A hose reel turns between two upright sheet frames, and these stand on two cross beams. We need the piece that joins the frames at the bottom and bolts them down, one in front of the reel and one behind it: 120 a year for 60 units.

Datum: the reel's centreline and the beam's top. The frames are 3 mm sheet, with inner faces 836 mm apart. At each end they have a flange turned inwards, 38 mm wide overall, with a 3 mm inside bend radius. The piece meets the inner face of these flanges. Two M10 bolts go down into the beam, 250 mm each side of the centreline and 22 mm in from that flange face. They are tightened from above with a socket.

The reel with its hose weighs about 120 kg. People pull on the hose with 500 N, 571 mm above the beam; the two rows of bolts are 600 mm apart. It stands outdoors.

One face has to lie against upright flanges and another on a beam, which is what an angle does. I saw it from stock 45 x 45 x 5 mm S235 angle, drill two 11 mm holes, weld it to both frames and paint it with them. The program draws it 4.76 mm thick; the extra 0.24 mm changes no fit.

It is 828 mm long, 4 mm short of each frame's inner face, so its end clears the 3 mm bend and the leg lies flat on the flange. About 31 mm of flange is left at each end to weld to.

The bolts stand 17 mm from the upright leg's inner face, enough for an M10 head and a socket.

A 500 N pull tips the reel with 500 x 571/600 = 476 N at the back foot. Half the reel's weight is 590 N, so with the hose wound the foot stays down by weight alone, and the bolts mainly keep it from sliding.

CAD program (CadQuery, mm):

```python
"""Reel foot."""

import cadquery as cq

T5 = 4.76
M10_HOLE = 11
FOOT = 45
FOOT_L = 828
FOOT_BOLT = 22
FOOT_Y = 250
SIDES = (-1, 1)
FOOT_HOLES = [(FOOT_BOLT, side * FOOT_Y) for side in SIDES]
w = FOOT
h = FOOT
wall = T5
length = FOOT_L
hole = M10_HOLE
holes = FOOT_HOLES

piece = (
    cq.Workplane("XZ")
    .polyline([(0, 0), (w, 0), (w, wall), (wall, wall), (wall, h), (0, h)])
    .close()
    .extrude(length / 2, both=True)
    .copyWorkplane(cq.Workplane("XY", origin=(0, 0, h)))
    .pushPoints(holes)
    .hole(hole)
)

result = piece
```
